An electric leg's drive box is a stack, clamped by four M12 bolts at ±80 mm from its axis both ways. This part is the section round the brake.

- It keeps the rear plate and the motor case 40 mm apart. Both have a 160 mm recess facing it: 3.5 mm deep in the rear plate, 9 mm in the motor case.
- Inside are a Ø125 brake, loose leads, which reach 74 mm from the axis, and the motor's plastic connector, which reaches 75.8 mm. One M3 screw holds the connector to the motor case, with 0.2 mm of play all round.
- A 64 × 26 mm circuit board must come out through the underside, on a 96 × 38 mm lid with two M4 screws 84 mm apart.
- 6 mm dowels, 87.5 mm from the axis on one diagonal, clock the neighbours.
- The bolts clamp with 50 kN, and an overrun adds 63 kN. The bolts bend the rear plate, so support it close to them.
- 120 a year, indoors.

A ring this open would waste about three quarters of a solid block, so it is sand-cast in A356 and machined where it mates.

The bore is turned to Ø154, 3 mm outside the leads and 1.2 mm outside the connector. The play of the connector's screw, 0.2 mm, and of the spigots, 0.15 mm, can take 0.35 mm of that. A Ø152 bore would leave only 0.2 mm, and the case could then jam on the connector as it goes on. The outside is an octagon 168 mm across, with 7 mm of wall at the flats. Its corners are cut by only 22 mm, so they back the rear plate to within 10 mm of the bolt axes and still clear the shanks by 4 mm. They also give the dowel hole solid metal.

Clamping and overrun together are 113 kN on about 7,950 mm² at the hatch: 14 MPa.

A 3 mm spigot at each end locates the neighbours. In the rear plate it stops 0.5 mm short of the recess floor, so the shoulder carries the load. The hatch, 70 × 30 mm, passes the board and leaves room for the lid's threads.

The part in build123d (millimetres):

```python
"""Brake case. z runs along the box's axis from the rear plate's face toward the motor case, and -y is the underside."""

import math
from build123d import *

PITCH = {3: 0.5, 4: 0.7, 5: 0.8, 6: 1, 8: 1.25, 10: 1.5, 12: 1.75, 16: 2}
PIN_THREAD_L = 10
BRAKE_CASE_S = 95
MOTOR_S = 135
MOTOR_W, BRAKE_CASE_W, CASE_CHAMFER = 180, 168, 34
BRAKE_CASE_CHAMFER = CASE_CHAMFER - (MOTOR_W - BRAKE_CASE_W)  # its corners are flush with the motor case's, and back the rear plate close to the tie bolts
SPIGOT_H, CASE_PILOT, CASE_PLAY, BRAKE_CASE_BORE = 3, 160, 0.3, 154  # the brake case centres no bearing, so its spigots have more play; the bore clears the motor's connector in spite of it
CASE_DOWEL_D = 6
CASE_DOWEL_R = 87.5
CASE_DOWEL_SEAT = CASE_DOWEL_D - 0.03
LID_S = 115
LID_PITCH = 84
HATCH_L, HATCH_W, HATCH_CORNER, HATCH_DEPTH = 70, 30, 6, 20


def circle_of(pcd, count, first=0):
    angles = [math.radians(first + 360 * k / count) for k in range(count)]
    return [(pcd / 2 * math.cos(a), pcd / 2 * math.sin(a)) for a in angles]


def mirrored(points):
    """The points, then their mirror images about the x axis, so that they run on round the outline."""
    return points + [(x, -y) for x, y in reversed(points)]


def octagon(width, cut):
    a, b = width / 2, width / 2 - cut
    return mirrored([(a, b), (b, a), (-b, a), (-a, b)])


LID_HOLES = [(-LID_PITCH / 2, 0), (LID_PITCH / 2, 0)]
CASE_DOWELS = circle_of(2 * CASE_DOWEL_R, 1, 45)
BRAKE_CASE_L = MOTOR_S - BRAKE_CASE_S
BRAKE_CASE_OUT = [(CASE_PILOT - CASE_PLAY, -SPIGOT_H, 0.5), (CASE_PILOT - CASE_PLAY, BRAKE_CASE_L + SPIGOT_H, 0.5)]
BRAKE_CASE_IN = [(BRAKE_CASE_BORE, -SPIGOT_H, 0.5), (BRAKE_CASE_BORE, BRAKE_CASE_L + SPIGOT_H, 0.5)]


def chamfered(profile, inside=False):
    """A turned profile with its chamfers worked out, as (diameter, z)."""
    way = 1 if inside else -1
    points = [Vector(p[0] / 2, p[1]) for p in profile]
    points = [points[0] + Vector(way, 0), *points, points[-1] + Vector(way, 0)]
    result = []
    for before, here, after, given in zip(points, points[1:], points[2:], profile):
        corner = [here + (other - here).normalized() * given[2] for other in (before, after)] if len(given) > 2 else [here]
        result += [(round(2 * p.X, 4), round(p.Y, 4)) for p in corner]
    return result


def half_section(outside, inside=None):
    """The face that is revolved about z."""
    out = chamfered(outside)
    back = chamfered(inside, True)[::-1] if inside else [(0, out[0][1])]
    if back[0][0] == 0:
        back = [(0, out[-1][1]), *back]
    return Face(Wire.make_polygon([(d / 2, 0, z) for d, z in out + back]))


def bore_section(inside):
    """The face that a through bore takes away."""
    return half_section(chamfered(inside, True))


def outline(points, plane=Plane.XY):
    return plane * Face(Wire.make_polygon([(x, y, 0) for x, y in points]))


def top(z):
    return Plane.XY.offset(z)


def holes(face, points, d, depth):
    with Locations(face), Locations(*points):
        Cylinder(d / 2, depth, align=(Align.CENTER, Align.CENTER, Align.MAX), mode=Mode.SUBTRACT)


def tapped(face, points, size, depth):
    """Blind threads; the tap drill goes three pitches deeper."""
    holes(face, points, size, depth)
    holes(face, points, size - PITCH[size], depth + 3 * PITCH[size])


HATCH_FACE = Plane((0, -BRAKE_CASE_W / 2, LID_S - BRAKE_CASE_S), x_dir=(1, 0, 0), z_dir=(0, -1, 0))

with BuildPart() as case:
    extrude(outline(octagon(BRAKE_CASE_W, BRAKE_CASE_CHAMFER)), amount=BRAKE_CASE_L)
    revolve(half_section(BRAKE_CASE_OUT), Axis.Z)
    revolve(bore_section(BRAKE_CASE_IN), Axis.Z, mode=Mode.SUBTRACT)
    with BuildSketch(HATCH_FACE):
        RectangleRounded(HATCH_L, HATCH_W, HATCH_CORNER)
    extrude(amount=-HATCH_DEPTH, mode=Mode.SUBTRACT)
    tapped(HATCH_FACE, LID_HOLES, 4, PIN_THREAD_L)
    holes(top(BRAKE_CASE_L), CASE_DOWELS, CASE_DOWEL_SEAT, BRAKE_CASE_L)

result = case.part
```
